Job: fix a laser mirror to a galvanometer shaft that swings it 1.1° each way at high speed. Low inertia matters more than anything else.

The datum is the centre of the mirror's reflecting face, which lies on the shaft's axis; x runs toward the motor. The shaft is 3 mm in diameter, reaches from x 20 forward to x 11.5, and has a flat 1.2 mm from its axis on the −y side. A wall stands at x 19. The mirror is silica, 28 × 14 × 2 mm with 5 mm corner chamfers. Its long side slopes down toward the motor at 30° to the shaft. The beam and its stray light need the back of the mirror clear to 8.5 mm past the centre. All of it turns in a chamber 20 mm in diameter. A key can reach in from −y at x 16.

Quantity: 1,500 a year. Vapours would fog the optics.

The mirror may be held only at its root, so the holder is a short hub with a sloping bed at 30°. Low-outgassing epoxy joins mirror and bed from 8.5 mm past the centre to the mirror's end, about 36 mm². A ledge 1 mm high catches the end of the glass and sets its position while the glue cures.

I mill it from 6061-T6 because it is light and stiff; the piece weighs about 1 g. It is 7 mm wide, half the mirror's width, and the hub is 5.2 mm high, which leaves 1.1 mm of wall above and below the shaft.

The reamed 3.02 mm bore runs right through. An M2 set screw at x 16 bears on the shaft's flat, with 2 mm of thread in the wall. The hub ends at x 18.5, 0.5 mm short of the wall.

The part in FreeCAD (millimetres):

```python
"""Mirror holder."""

import FreeCAD as App
import Part
from FreeCAD import Vector

GRIP_ANGLE = 60
CHAMBER_END = 19
MIRROR_L = 28
MIRROR_T = 2
SHAFT_D = 3
HOLDER_SCREW_X = 16
MIRROR = App.Placement(Vector(0, 0, 0), App.Rotation(Vector(0, 1, 0), GRIP_ANGLE / 2))
X = Vector(1, 0, 0)
Y = Vector(0, 1, 0)


def side_view(frame, x, z, radius=0):
    """A corner given in a slanted frame, as seen from the side."""
    p = frame.multVec(Vector(x, 0, z))
    return p.x, p.z, radius


def pad(corners, start, end):
    points = [Vector(x, start, z) for x, z, radius in corners]
    solid = Part.Face(Part.makePolygon(points + points[:1])).extrude(Y * (end - start))
    for x, z, radius in corners:
        if radius:
            middle = Vector(x, (start + end) / 2, z)
            edges = [e for e in solid.Edges if e.CenterOfMass.distanceToPoint(middle) < 0.01]
            solid = solid.makeFillet(radius, edges)
    return solid


HUB_HALF, HOLDER_HALF, HUB_END, ROOT, LEDGE = 2.6, 3.5, CHAMBER_END - 0.5, 8.5, 1
HOLDER_SIDE = [  # corners (x, z, radius)
    (HUB_END, HUB_HALF, 0.5), (11.3, HUB_HALF, 1), side_view(MIRROR, ROOT, MIRROR_T - LEDGE),
    side_view(MIRROR, MIRROR_L / 2 + 1.2, MIRROR_T - LEDGE), (HUB_END, -HUB_HALF, 1)]

mirror_bed = Part.makeBox(
    MIRROR_L / 2 - (ROOT - 4), 16, LEDGE + 0.5,
    Vector(ROOT - 4, -8, MIRROR_T - LEDGE - 0.5)).transformed(MIRROR.toMatrix())
shaft_seat = Part.makeCylinder((SHAFT_D + 0.02) / 2, 10, Vector(HUB_END, 0, 0), -X)
set_screw = Part.makeCylinder(2 / 2, 3.2, Vector(HOLDER_SCREW_X, -HOLDER_HALF, 0), Y)

holder = pad(HOLDER_SIDE, -HOLDER_HALF, HOLDER_HALF)
holder = holder.cut(mirror_bed)
holder = holder.cut(shaft_seat).cut(set_screw)

result = holder.removeSplitter()
Part.show(result)
```
